The moving table of a small linear stage carries 8 kg and travels 12.5 mm each way. Measured from the middle of its top face, two rails 8 high and 8.3 wide hang at z -8.5, with outer backs at y ±35 and M3 screws at y ±31.5, x 0 and ±25; one must be pushed inward to set preload. Fixed rails between them also top out at z -8.5, inward of y ±26. The table runs over a housing 34 wide whose top is at z -6. A nut bracket, 24 wide and 10 along x, from x 3 to 13, hangs by two M3 at x 7, y ±5, and pulls with up to 500 N at z -19.5. A fixed 3 mm pin at x 0 in mid-travel, y 36.9, with its top at z -19.5, must stop the table 13 mm either way. Fixtures, changed often, use M4 on a 70 mm square and in two rows 50 apart at 25 pitch, plus 4 mm dowels at (17.5, 35) and (-17.5, -35). A limit switch's flag may be added on the side at y -40, by two M2.5 at x 7.3 and 18.3, z -4.5. We need 500 a year.

Everything hangs from one plate, so I mill it from aluminium in two main set-ups, 80 x 80 x 19 mm, and black anodise it. The roof is 5.3 mm thick over a 35 mm opening, which clears the housing by 0.5 mm above and at each side. Over the fixed rails the underside is cut 0.5 mm higher than the hanging rails' seats.

One wall touches its rail's back. The other stands 0.3 mm off and holds three M3 set screws, which push that rail inward. A pocket 0.6 mm deep in the roof keeps the bracket square, and its screw heads are sunk below the top.

Ten M4 holes are tapped for wire inserts, as bare aluminium threads would wear with changing fixtures. The middle of the top is relieved by 0.2 mm over 37 mm, so a fixture rests on the two outer bands. Two M2.5 threads under the far wall take the stop screws.

The part in build123d (millimetres):

```python
"""Carriage. Origin: middle of the top face."""

import math
from build123d import *

PITCH = {2: 0.4, 2.5: 0.45, 3: 0.5, 4: 0.7}  # metric coarse threads
CLEAR = {2: 2.4, 2.5: 2.9, 3: 3.4, 4: 4.5}  # clearance holes
CAP_HEAD = {2: 3.8, 2.5: 4.5, 3: 5.5, 4: 7}  # ISO 4762
HEAD_ROOM = {2: 4.2, 3: 6.35, 4: 7.938}  # counterbores
REAM_STOCK, REAM_PAST = 0.2, 0.6  # the drill before a reamer is so much thinner, and goes so much deeper
SLIP = 0.03  # play of the nut bracket in its pocket, along x
SET_TAP = 3
SIDE = 80
HEIGHT = 35
CORNER_R = 0.5
TRAVEL = 25
REACH = TRAVEL / 2 + 0.5  # from mid-travel to each hard stop
MOUNT_M, MOUNT_SQUARE = 4, 70  # the same holes in base and carriage, so that stages stack
DOWEL_D, DOWEL_X = 4, 17.5
SWITCH_TAP, SWITCH_DEPTH, SWITCH_MOUTH = 2.5, 4, 3  # side holes for a limit switch's flag
WAY_Y, WAY_Z = 26, 22.5  # the line of the rollers; WAY_Z is from the base's underside, which lies HEIGHT below the top face
RAIL_H = 8
RAIL_BACK = 9  # from the line of the rollers to a rail's back
RAIL_PITCH, RAIL_HOLE_Y = 25, 3.5
RAIL_XS = (-RAIL_PITCH, 0, RAIL_PITCH)
OUTER_Y = WAY_Y + RAIL_BACK - RAIL_HOLE_Y  # screws of the outer rails
STOP_PIN_Y = 36.9
STOP_PIN_D = 3
CARRIAGE_H = 19
RELIEF_W, RELIEF_H = 37, 0.2
ROOF_T, ROOF_Y = 5.5, 17.5  # passes over the housing
RAIL_GAP = 0.5  # over the inner rails
HANG_T = HEIGHT - WAY_Z - RAIL_H / 2  # thickness at the outer rails' seats
PRELOAD_GAP = 0.3  # behind the far rail
OUTER_TAP = 3  # holds the outer rails
INSERT_ROW = 25
INSERT_D = 4.9
INSERT_DRILL, INSERT_DEPTH, INSERT_MOUTH = 4.2, 6, 5.8
DOWEL_DEPTH = 6
BRACKET_TAP, BRACKET_X, BRACKET_SCREW_Y, BRACKET_BORE_H = 3, 7, 5, 3.4
BRACKET_SEAT_L, BRACKET_SEAT_H, BRACKET_SEAT_R = 31, 0.6, 3.3  # a pocket in the roof squares the bracket
FLAG_XS, FLAG_DOWN = (7.3, 18.3), 4.5
STOP_TAP, STOP_Y, STOP_DEPTH = 2.5, 37.6, 6
STOP_X = REACH + math.sqrt(((STOP_PIN_D + CAP_HEAD[STOP_TAP]) / 2) ** 2 - (STOP_Y - STOP_PIN_Y) ** 2)
BRACKET_T = 8
LEDGE_L = 2  # a ledge on the bracket, which adds so much to its length along x


def square(side):
    return [(a * side / 2, b * side / 2) for a, b in ((-1, -1), (1, -1), (1, 1), (-1, 1))]


def drilled_depth(depth, pitch):
    """A tapping hole goes on under its thread."""
    return depth + 1.6 * pitch


def tapped(d, depth, pitch=None):
    """What a blind tapped hole takes away, from z = 0 down."""
    pitch = pitch or PITCH[d]
    with BuildPart(mode=Mode.PRIVATE) as hole:
        with BuildSketch():
            Circle(d / 2)
        extrude(amount=-depth)
        with BuildSketch():
            Circle((d - pitch) / 2)
        extrude(amount=-drilled_depth(depth, pitch))
    return hole.part


def reamed(d, depth):
    """What a blind reamed hole takes away: its drill goes a little deeper."""
    with BuildPart(mode=Mode.PRIVATE) as hole:
        with BuildSketch():
            Circle(d / 2)
        extrude(amount=-depth)
        with BuildSketch():
            Circle(round(d - REAM_STOCK, 1) / 2)
        extrude(amount=-depth - REAM_PAST)
    return hole.part


def facing(origin, outward):
    """The place of a feature or screw on a face that looks that way."""
    return Plane(origin, z_dir=outward).location


MOUNT_HOLES = square(MOUNT_SQUARE)
OUTER_HOLES = [(x, s * OUTER_Y) for s in (-1, 1) for x in RAIL_XS[::-s]]
DOWELS = [(s * DOWEL_X, s * MOUNT_SQUARE / 2) for s in (-1, 1)]  # in carriage and base alike
INSERT_HOLES = MOUNT_HOLES + [(x, s * INSERT_ROW) for s in (1, -1) for x in RAIL_XS[::s]]
BRACKET_HOLES = [(BRACKET_X, s * BRACKET_SCREW_Y) for s in (-1, 1)]
STOP_HOLES = [(s * STOP_X, STOP_Y) for s in (-1, 1)]
WALL_NEAR, WALL_FAR = WAY_Y + RAIL_BACK, WAY_Y + RAIL_BACK + PRELOAD_GAP

steps = [(ROOF_Y, -ROOF_T), (ROOF_Y, RAIL_GAP - HANG_T), (WAY_Y, RAIL_GAP - HANG_T), (WAY_Y, -HANG_T)]
with BuildPart() as carriage:
    with BuildSketch():
        RectangleRounded(SIDE, SIDE, CORNER_R)
    extrude(amount=-CARRIAGE_H)
    with BuildSketch(Plane.YZ):
        Polygon(*steps[::-1], *[(-y, z) for y, z in steps], (-WALL_NEAR, -HANG_T), (-WALL_NEAR, -CARRIAGE_H), (WALL_FAR, -CARRIAGE_H), (WALL_FAR, -HANG_T), align=None)
        Rectangle(RELIEF_W, 2 * RELIEF_H)
    extrude(amount=SIDE / 2, both=True, mode=Mode.SUBTRACT)
    with BuildSketch(Plane.XY.offset(-ROOF_T)):
        with Locations((BRACKET_X + LEDGE_L / 2, 0)):
            RectangleRounded(BRACKET_T + LEDGE_L + SLIP, BRACKET_SEAT_L, BRACKET_SEAT_R)
    extrude(amount=BRACKET_SEAT_H, mode=Mode.SUBTRACT)
    with Locations(*INSERT_HOLES):
        add(tapped(INSERT_D, INSERT_DEPTH, PITCH[MOUNT_M]), mode=Mode.SUBTRACT)
        CounterSinkHole(INSERT_DRILL / 2, INSERT_MOUTH / 2, INSERT_DEPTH, 90)
    with Locations(*OUTER_HOLES):
        Hole(OUTER_TAP / 2)
    with Locations(*DOWELS):
        add(reamed(DOWEL_D, DOWEL_DEPTH), mode=Mode.SUBTRACT)
    with Locations(*BRACKET_HOLES):
        CounterBoreHole(CLEAR[BRACKET_TAP] / 2, HEAD_ROOM[BRACKET_TAP] / 2, BRACKET_BORE_H)
    with Locations(*[facing((x, SIDE / 2, WAY_Z - HEIGHT), (0, 1, 0)) for x in RAIL_XS]):  # preload screws
        Hole(SET_TAP / 2, SIDE / 2 - WALL_NEAR)
    with Locations(*[facing((x, y, -CARRIAGE_H), (0, 0, -1)) for x, y in STOP_HOLES]):
        add(tapped(STOP_TAP, STOP_DEPTH), mode=Mode.SUBTRACT)
    with Locations(*[facing((x, -SIDE / 2, -FLAG_DOWN), (0, -1, 0)) for x in FLAG_XS]):
        add(tapped(SWITCH_TAP, SWITCH_DEPTH), mode=Mode.SUBTRACT)
        CounterSinkHole(SWITCH_TAP / 2, SWITCH_MOUTH / 2, SWITCH_DEPTH, 90)

result = carriage.part
```
